Fine lead shot fills a 24 mm bore in the moving displacer of a helium cold head, with a soft screen pad at each end, and behind each pad something stiff must stop it from bulging while helium flows through in both directions. At either end the support is a flat shelf with an 18 mm opening in its middle, and the gas finally leaves the displacer through holes of 42 mm² in all. The push from gas drag cannot exceed the drive's 210 N, reverses at 72 rpm, and acts anywhere between room temperature and 20 K; each pump takes two, so 600 a year.

The pad already holds the shot, so the backing can have large holes. It is a flat plate, 23.8 mm across, which drops into the bore with 0.1 mm all round and rests on 2.9 mm of shelf.

Seven 4 mm holes, one in the centre and six on a 12 mm circle, all lie within the 18 mm opening, so the shelf covers none of them. They open 88 mm², twice the area of the displacer's outlets, and leave 2 mm of metal between neighbours.

Thickness follows from the push. Over the bore, 210 N is 0.46 MPa, and a plain 1 mm plate would see 1.24 × 0.46 × 9² / 1² = 46 MPa. Along a row of holes a third of the metal is left, which makes it about 140 MPa, below the 205 MPa at which stainless 304 yields. At 0.5 mm it would be four times as much, and the plate would bend.

Laser cutting from sheet makes 600 a year without a die. Tumbling takes off burrs that could cut the pad.

CAD program (build123d, mm):

```python
"""Shot retainer."""

from math import cos, radians, sin
from build123d import *

def polar(r, *angles):
    return [(r * cos(radians(a)), r * sin(radians(a))) for a in angles]


def bolt_circle(d, count, start=0):
    return polar(d / 2, *[start + 360 * k / count for k in range(count)])


SLIP = 0.1
SHOT_D = 24
RETAINER_T = 1
RETAINER_HOLE = 4
RETAINER_HOLES = bolt_circle(12, 6)
CENTRE = [(0, 0)]


def disc(d, z0, z1, at=CENTRE, mode=Mode.ADD):
    with Locations(*[(x, y, (z0 + z1) / 2) for x, y in at]):
        Cylinder(d / 2, abs(z1 - z0), mode=mode)


def bore(d, z0, z1, at=CENTRE):
    disc(d, z0, z1, at, Mode.SUBTRACT)


with BuildPart() as plate:
    disc(SHOT_D - 2 * SLIP, 0, RETAINER_T)
    bore(RETAINER_HOLE, 0, RETAINER_T, CENTRE + RETAINER_HOLES)

result = plate.part
```
